An underwater vehicle stands on two skids, and the port one also houses a ballast string, Ø36 and 616 mm long, that is drawn out at the front by hand. Measured aft from the front leg, the legs hold the skid from above at 0 and 370 with one M5 screw each, tilted 18° outboard; plug-in caps close both ends 20 mm deep, the front one held by an M5 thumb screw from above at −145, and the string's rod reaches back to 524. The skid must flood and drain by itself, reach past a dome's nose at −126 and, with its cap, a thruster's edge at 569, and bear 200 N on either tip, with 40 made a year and no more than 800 mm of length over the caps.

Standard 1½ inch schedule 80 PVC pipe suits this: Ø48.3 with a 5.1 mm wall leaves a 38.1 mm bore, 1 mm clear round the string. It is sawn to 704 mm and drilled in a jig, with both ends bored to Ø39 for the caps.

The rear tip overhangs its leg by 203 mm, so 200 N gives 40.6 N m over a section modulus of 6,780 mm³: 6 MPa. Even tripled at the leg screw's hole, that stays far below PVC's strength. The M5 threads go straight through the wall, which gives about six turns.

A Ø12 hole on top near the front floods the tube. Three Ø4 vents along the top, the rearmost turned 25° inboard, let the air out, since a trapped bubble would upset the trim, and four Ø5.5 holes underneath drain it on deck.

The part in CadQuery (millimetres):

```python
"""Port skid. x runs aft along the tube's axis, with the front leg at 56; y points to starboard and z up."""

import math
import cadquery as cq

AFT = (1, 0, 0)
UP, DOWN = 90, -90  # degrees up from starboard


def polar(r, angle):
    return r * math.cos(math.radians(angle)), r * math.sin(math.radians(angle))


def radial(angle):
    """A workplane on the tube's axis whose z points outward, so many degrees up from starboard."""
    return cq.Workplane(cq.Plane(origin=(0, 0, 0), xDir=AFT, normal=(0, *polar(1, angle))))


SKID_D, SKID_WALL = 48.3, 5.1  # 1-1/2 inch schedule 80 pipe
SKID_R = SKID_D / 2
SKID_X0 = -99
SKID_X1 = 605
SKID_BORE_R = SKID_R - SKID_WALL
SKID_SEAT_R, SKID_PLUG_L = 19.5, 20  # the ends are bored for the caps
KNOB_X, FLOOD_X, FLOOD_D = -89, -52, 12
LEG_X = (56, 426)
FOOT_ANGLE = 72

VENT_X = (LEG_X[0] + 60, LEG_X[1] - 60)
TAIL_X = SKID_X1 - 30

SKID_HOLES = [  # angle, diameter, places along the tube
    (UP, 5.5, [KNOB_X]),
    (UP, FLOOD_D, [FLOOD_X]),
    (180 - FOOT_ANGLE, 5, LEG_X),  # tapped M5
    (UP, 4, VENT_X),  # vents
    (90 - 25, 4, [TAIL_X]),
    (DOWN, 5.5, [FLOOD_X, *VENT_X, TAIL_X]),  # drains
]


def skid_seat(end, way):
    return [
        (end, SKID_SEAT_R + 0.5),
        (end + 0.5 * way, SKID_SEAT_R),
        (end + (SKID_PLUG_L + 1) * way, SKID_SEAT_R),
        (end + (SKID_PLUG_L + 3) * way, SKID_BORE_R),
    ]


def make_port_skid():
    """It floods from end to end."""
    tube = (
        cq.Workplane("XY")
        .polyline([(SKID_X0, SKID_R), (SKID_X1, SKID_R), *skid_seat(SKID_X1, -1), *skid_seat(SKID_X0, 1)[::-1]])
        .close()
        .revolve(360, (0, 0), (1, 0))
    )
    for angle, d, places in SKID_HOLES:
        # from the axis outward, through one wall only
        drills = radial(angle).pushPoints([(x, 0) for x in places]).circle(d / 2).extrude(SKID_R + 2)
        tube = tube.cut(drills)
    return tube


result = make_port_skid()
```
